Inside a brake caliper, three balls are rolled by the parking shaft and must push a nut forward with up to 12 kN. This part stands between balls and nut; it slides but may not turn. It works in brake fluid. 100,000 a year.

Datum: the common axis, z towards the nut.

- Balls: 9.525 mm, at radius 10, at 0, 120 and 240°, centres at z -41. The shaft turns 40° with 23 N m; the balls follow by half, and this part must lift 0.026 mm per shaft degree. Timing may be 4° out.
- Housing: bore 34 mm; three 14 mm keyways at radius 13, at 93, 213 and 333°, floors at z -40.
- Return spring: 16.5 mm inside, 21.5 outside, 180 N, seated at z -33.
- Spring's cover: 12 mm hole at z -12 to -11.
- Nut: thread Tr 10 x 10 P2 (five starts), z -10 to 18, travelling 24 mm forward as both pads wear to their plates.

Ramp and screw are one piece, so no joint has to carry the 12 kN. It is cold headed from 16MnCr5; the thread is turned, and lobes and tracks are milled in one set-up so that they agree in angle.

The ramp is a disc 32 mm across and 6 mm thick. Three 13.6 mm lobes slide in the keyways and bear the shaft's 23 N m and up to 19 more from the steep thread, about 1,100 N each. The ball tracks are 10 mm grooves from 2° before home to 30° past it. The stroke needs 20°, so the timing error fits.

A 15.5 mm pilot centres the spring. The screw's 28 mm of thread leaves 4 mm engaged after 24 mm of travel, 3 of them clear of the end's chamfer. There the teeth are 1.17 mm thick at the nut's 8 mm core, one every 2 mm, and 12 kN shears them at 12,000 / (π x 8 x 3 x 1.17 / 2) = 272 MPa; the hardened core yields in shear at about 340, so they hold. Its weakest section is the 7.4 mm relief: 12,000 / 43 = 279 MPa of compression, and the steep thread can add 19 N m of twist, or 240 MPa of shear.

The tracks are carburised to bear the balls. The screw is stopped off, because hard, brittle teeth could chip.

The model, in CadQuery:

```python
"""Pushrod. The output ramp and the adjuster's screw in one. Its three lobes slide in the housing's keyways."""

from math import acos, cos, degrees, radians, sin, tan
import cadquery as cq

THIRDS = (0, 120, 240)
BLEED_AT = -57  # degrees; less 90, it sets the first lobe at 213, in its keyway
KEYWAY_R = 13
BALL_D, BALL_Y, TRACK_R, TRACK_D = 9.525, -41, 10, 10  # 3/8 inch balls in grooves of 52.5%: 3400 MPa at 12 kN, on a patch 4 wide
TRACK_FROM, TRACK_TO = -2, 30  # degrees; each release leaves the balls in the deep ends of both tracks, which bear a timing error of 4 degrees
LIFT, TRACK_LIFT = 0.026, (TRACK_D - BALL_D) / 2  # LIFT: mm a degree
RAMP_D, RAMP_T, RAMP_GAP, ROOT_R = 32, 6, 4, 0.6
OUTPUT_Y = BALL_Y + RAMP_GAP / 2
LOBE_D, LOBE_ROOT_R, PILOT_D, PILOT_Y = 13.6, 4, 15.5, -28
LOBES = [BLEED_AT + a - 90 for a in THIRDS]
ADJUSTER_D, ADJUSTER_LEAD, ADJUSTER_PITCH, ADJUSTER_Y, ADJUSTER_END_Y = 10, 10, 2, -10, 18  # Tr 10 x 10 P2: at 19.5 degrees it can't lock itself
SCREW_ROOT_D = 7.5
THREAD_TIP = 0.7
THREAD_ANGLE = 30
RELIEF_D = 7.4
RELIEF_W = 4


def track():
    """A ball's track: a helical groove with round ends, whose centre line passes z = 0 where the ball rests."""
    path = cq.Wire.makeHelix(360 * LIFT, (TRACK_TO - TRACK_FROM) * LIFT, TRACK_R).moved(
        cq.Location(cq.Vector(0, 0, TRACK_FROM * LIFT), cq.Vector(0, 0, 1), TRACK_FROM)
    )
    start, end = path.startPoint(), path.endPoint()
    section = cq.Plane(start, cq.Vector(start.x, start.y, 0), path.tangentAt(0))
    groove = cq.Workplane(section).circle(TRACK_D / 2).sweep(cq.Workplane(obj=path), isFrenet=True)
    for point in (start, end):
        ball_end = cq.Plane(point, cq.Vector(-1, 0, 0), cq.Vector(0, 0, 1))
        groove = groove.union(cq.Workplane(ball_end).sphere(TRACK_D / 2 + 0.01))
    return groove


def lobe_span():
    """The angle from a lobe's middle to the centres of its two root radii."""
    rim, lobe = RAMP_D / 2 + LOBE_ROOT_R, LOBE_D / 2 + LOBE_ROOT_R
    return degrees(acos((rim**2 + KEYWAY_R**2 - lobe**2) / (2 * rim * KEYWAY_R)))


def polar(r, a):
    return cq.Vector(r * cos(radians(a)), r * sin(radians(a)), 0)


def lobed_disc():
    """The pushrod's ramp, with round lobes on the keyways' circle."""
    rim, span = RAMP_D / 2, lobe_span()
    start = polar(rim, LOBES[0] - 120 + span)
    plate = cq.Workplane("XY", origin=(0, 0, OUTPUT_Y)).moveTo(start.x, start.y)
    for a in LOBES:
        centre, roots = polar(KEYWAY_R, a), [polar(rim + LOBE_ROOT_R, a + side * span) for side in (-1, 1)]
        lobe_from, lobe_to = [centre + (root - centre).normalized() * (LOBE_D / 2) for root in roots]
        plate = (
            plate.threePointArc(polar(rim, a - 60), polar(rim, a - span))
            .tangentArcPoint(lobe_from, relative=False)
            .threePointArc(polar(KEYWAY_R + LOBE_D / 2, a), lobe_to)
            .tangentArcPoint(polar(rim, a + span), relative=False)
        )
    return plate.close().extrude(RAMP_T)


def thread_grooves(root_d, open_d):
    """Each start of the adjuster's thread, in four lengths."""
    length = (ADJUSTER_END_Y - ADJUSTER_Y + RELIEF_W) / 4
    start, wide = ADJUSTER_Y - RELIEF_W + 1, THREAD_TIP / 2 + abs(open_d - root_d) / 2 * tan(radians(THREAD_ANGLE / 2))
    corners = [(root_d / 2, -THREAD_TIP / 2), (root_d / 2, THREAD_TIP / 2), (open_d / 2, wide), (open_d / 2, -wide)]
    helices = [cq.Wire.makeHelix(ADJUSTER_LEAD, length, r).Edges()[0].moved(cq.Location(cq.Vector(0, 0, z))) for r, z in corners]
    sides = [cq.Face.makeRuledSurface(one, other) for one, other in zip(helices, helices[1:] + helices[:1])]
    ends = [cq.Face.makeFromWires(cq.Wire.makePolygon(points, close=True))
            for points in ([h.startPoint() for h in helices], [h.endPoint() for h in helices])]
    turn = cq.Workplane(obj=cq.Solid.makeSolid(cq.Shell.makeShell(sides + ends)))
    return [turn.rotate((0, 0, 0), (0, 0, 1), a + 360 * n * length / ADJUSTER_LEAD).translate((0, 0, start + n * length))
            for n in range(4) for a in range(0, 360, 360 * ADJUSTER_PITCH // ADJUSTER_LEAD)]


stem = (
    cq.Workplane("XZ")
    .moveTo(0, OUTPUT_Y)
    .lineTo((RAMP_D - 1) / 2, OUTPUT_Y)
    .lineTo((RAMP_D - 1) / 2, OUTPUT_Y + RAMP_T)
    .lineTo(PILOT_D / 2 + ROOT_R, OUTPUT_Y + RAMP_T)
    .tangentArcPoint((PILOT_D / 2, OUTPUT_Y + RAMP_T + ROOT_R), relative=False)
    .lineTo(PILOT_D / 2, PILOT_Y)
    .lineTo(ADJUSTER_D / 2 + ROOT_R, PILOT_Y)
    .tangentArcPoint((ADJUSTER_D / 2, PILOT_Y + ROOT_R), relative=False)
    .lineTo(ADJUSTER_D / 2, ADJUSTER_END_Y - 1)
    .lineTo(ADJUSTER_D / 2 - 1, ADJUSTER_END_Y)
    .lineTo(0, ADJUSTER_END_Y)
    .close()
    .revolve(360, (0, 0, 0), (0, 1, 0))
)

neck = RELIEF_D / 2
relief = (
    cq.Workplane("XZ")
    .polyline([(neck, ADJUSTER_Y), (neck, ADJUSTER_Y - RELIEF_W), (neck + 2, ADJUSTER_Y - RELIEF_W), (neck + 2, ADJUSTER_Y + 2)])
    .close()
    .revolve(360, (0, 0, 0), (0, 1, 0))
)

part = lobed_disc().union(stem).cut(relief)
for groove in thread_grooves(SCREW_ROOT_D, ADJUSTER_D + 0.4):
    part = part.cut(groove, tol=1e-5)
ball_track = track()
for a in THIRDS:
    part = part.cut(
        ball_track.rotate((0, 0, 0), (0, 0, 1), a)
        .rotate((0, 0, 0), (1, 0, 0), 180)
        .translate((0, 0, BALL_Y - TRACK_LIFT))
    )

result = part
```
